A robot arm stands on a box-shaped pedestal on a vehicle. This part forms both short walls and one long wall. Datum: centre of the box at its underside, y lengthwise, z up.

- Floor: 6 mm thick, 330 x 670 mm, with 30 mm corner cuts on the +x side.
- Deck: underside at z = 217, same +x corner cuts.
- A flat wall closes the box at x = -165.
- Stop-button panels take both -x corners above a line from 3 mm off the corner at z = 125 to 62 mm off at z = 155.
- An M32 cable fitting sits on the +x wall at y = 100, z = 150; an M16 socket on the +y wall at x = 60, z = 60.
- A hand with a ratchet must reach M10 floor bolts at x = ±140, y = -200, 0 and 200, through the +x wall. A removable cover closes that way.
- Load: 680 N m of tilting from the arm.
- Indoors; 1500 a year.

Three walls can be one strip of S235, 3 mm thick, laser cut and bent. Four 45° bends with 3 mm inner radius make both cut corners, so no weld is needed there. The flat is about 1290 mm long and 211 mm high, from the floor's top to the deck's underside. Both ends are notched for the stop-button panels. The strip is welded to floor, deck, closing wall and panels, then powder coated.

The access opening is 260 x 140 mm with 15 mm corners, centred at y = -85, z = 115, clear of the cable fitting. Six M4 threads round it hold the cover; 3 mm of steel gives them about four turns.

The arm's tilting moment pulls on the long walls with 680 / 0.33 = 2.1 kN. Level with the fitting's hole about 316 x 3 mm of wall remains, so the stress is about 2 MPa. The holes for fitting and socket are Ø32.5 and Ø16.2.

The part in OpenSCAD (millimetres):

```openscad
// Pedestal shell.

$fn = 96;
eps = 0.5;

PEDESTAL_H = 250;
HALF_W = 165;
HALF_L = 335;
STOP_CORNER = 62;
PLAIN_CORNER = 30;
TOP_T = 15;
LIGHT = [12, 10];
DECK_T = 8;
FLOOR_T = 6;
SHEET_T = 3;
DECK_Z = PEDESTAL_H - TOP_T - LIGHT[1] - DECK_T;
FACET_Z = [155, 125];
FITTING_AT = [100, 150];
PORT_AT = [60, 60];

FITTING_THREAD = 32;
PORT_HOLE = 16.2;

// gives a hand its way to the floor's bolts, the plugs and the stop buttons' contacts
HATCH = [260, 140, 15];
HATCH_AT = [-85, 115];
HATCH_LAP = 16;
HATCH_THREAD = 4;

// The pedestal's outline, running out past the open side at -x.
module plan(inset = 0) {
    w = HALF_W - inset;
    l = HALF_L - inset;
    b = PLAIN_CORNER - inset * (2 - sqrt(2));
    polygon([
        [w - b, -l], [w, b - l], [w, l - b], [w - b, l],
        [-HALF_W - 1, l], [-HALF_W - 1, -l]
    ]);
}

// The section of the bent sheet, with an inner bend radius of SHEET_T.
module strip() {
    intersection() {
        difference() {
            offset(r = 2 * SHEET_T) plan(2 * SHEET_T);
            offset(r = SHEET_T) plan(2 * SHEET_T);
        }
        translate([-HALF_W, -HALF_L - 1])
            square([2 * HALF_W + 1, 2 * HALF_L + 2]);
    }
}

// What a wall loses at a stop button's corner: distance from that corner, z.
module corner_notch() {
    polygon([
        [-eps, FACET_Z[1]], [SHEET_T, FACET_Z[1]],
        [STOP_CORNER, FACET_Z[0]], [STOP_CORNER, DECK_Z + eps],
        [-eps, DECK_Z + eps]
    ]);
}

module hatch() {
    offset(r = HATCH[2])
        square([HATCH[0] - 2 * HATCH[2], HATCH[1] - 2 * HATCH[2]], center = true);
}

module hatch_threads() {
    for (i = [-1, 0, 1], k = [-1, 1])
        translate([i * (HATCH[0] + HATCH_LAP) / 2, k * (HATCH[1] + HATCH_LAP) / 2])
            circle(d = HATCH_THREAD);
}

module shell() {
    difference() {
        translate([0, 0, FLOOR_T])
            linear_extrude(DECK_Z - FLOOR_T) strip();

        // corners of the stop buttons
        translate([-HALF_W, 0, 0])
            rotate([90, 0, 0])
                linear_extrude(2 * (HALF_L + 1), center = true) corner_notch();

        // fitting
        translate([HALF_W, FITTING_AT[0], FITTING_AT[1]])
            rotate([0, 90, 0])
                cylinder(d = FITTING_THREAD + 0.5, h = 10, center = true);

        // port
        translate([PORT_AT[0], HALF_L, PORT_AT[1]])
            rotate([-90, 0, 0])
                cylinder(d = PORT_HOLE, h = 10, center = true);

        // hatch and its screws
        translate([HALF_W - SHEET_T - eps, HATCH_AT[0], HATCH_AT[1]])
            rotate([90, 0, 90])
                linear_extrude(SHEET_T + 2 * eps) {
                    hatch();
                    hatch_threads();
                }
    }
}

shell();
```
